The upper and lower skins of a small aircraft's wing meet in a butt seam along the leading edge. Something inside must join them.

- The skins are 0.8 mm ASA. Datum: the foremost point of the outside.
- The wing tapers: the nose's inside radius falls from about 8.5 mm at the root to 6 mm at the tip.
- The straight leading edge is free inside for 1,531 mm, between the root rib and the tip's plug.
- Behind the nose, 30 mm is free before the front spar.
- Air at 36 m/s presses on the seam; temperatures run from -10 to 40 °C.
- The lower skin is in place first, and the upper one closes the wing.

Each aircraft has two wings; 200 pieces a year.

A strip behind the seam gives each skin a face to be bonded to. I make it a bent lip of constant section in extruded ASA. The same plastic as the skins grows with them, so heat and cold don't work on the bond.

An extrusion can't taper, though the wing does. I therefore shape it for the tip, where the nose is sharpest. A section made for the root would be too wide to enter there. Toward the root a gap opens, to about 1.5 mm at the strip's edges, and a gap-filling adhesive takes it up.

The wall is 1 mm and the lips reach about 6 mm back from the nose. That laps both skins and stays far from the spar.

Sawn to 1,524 mm, it leaves some 7 mm of the free length for easy placing. It has no handed features, so one piece fits either wing, and it needs no paint inside.

The part in CadQuery (millimetres):

```python
"""Wing nose strip."""

import math
import cadquery as cq

BOND = 0.15  # epoxy bond line
ROOT_Y = 240
TIP_Y = 1790
ROOT_CHORD = 408
TIP_CHORD = 300
THICK = 0.145
CAMBER = 0.025
SKIN = 0.8
EDGE = 0.8  # half thickness of a trailing edge
NOSE_STRIP = (6, 1)  # laps the seam of a leading edge: depth, wall
NOSE_STRIP_LENGTH = 1524
Y = cq.Vector(0, 1, 0)


def steps(a, b, count):
    return [a + (b - a) * k / count for k in range(count + 1)]


def sunk(surface, s, t, depth, axis):
    """The point that lies depth beneath surface(s, t), in the section at s."""
    inward = axis.cross(surface(s, t + 1e-4) - surface(s, t - 1e-4)).normalized()
    growth = (surface(s + 0.5, t) - surface(s - 0.5, t)).dot(inward)
    return surface(s, t) + inward * (depth * math.hypot(1, growth))


def thickness(t):
    """Half the NACA four-digit thickness, for a thickness of 1, at t * t of the chord."""
    u = t * t
    return 5 * (0.2969 * t - 0.126 * u - 0.3516 * u ** 2 + 0.2843 * u ** 3 - 0.1036 * u ** 4)


def chord(y):
    return ROOT_CHORD + (TIP_CHORD - ROOT_CHORD) * (y - ROOT_Y) / (TIP_Y - ROOT_Y)


def foil_point(side, y, t):
    c, u = chord(y), t * t
    return cq.Vector(c * (u - 1), y, c * (4 * CAMBER * u * (1 - u) + side * THICK * thickness(t)) + side * EDGE * u)


def flank(side, y, depth, t):
    return sunk(lambda s, u: foil_point(side, s, u), y, t, depth, Y * side)


def nose_strip_section():
    """The inside of a leading edge where it is sharpest, as (x, z) from the nose."""
    depth, wall = NOSE_STRIP
    end = math.sqrt(depth / TIP_CHORD)
    face = lambda sink: [(p.x + TIP_CHORD, p.z) for p in (flank(1 if t > 0 else -1, TIP_Y, sink, abs(t))
                                                          for t in steps(-end, end, 12))]
    return face(SKIN + BOND), face(SKIN + BOND + wall)


def make_nose_strip():
    """A length of plastic profile, about its middle. Both skins are bonded onto it with a gap-filling adhesive."""
    outer, inner = nose_strip_section()
    return (
        cq.Workplane("XZ")
        .spline(outer)
        .lineTo(*inner[-1])
        .spline(inner[::-1])
        .close()
        .extrude(NOSE_STRIP_LENGTH / 2, both=True)
    )


result = make_nose_strip()
```
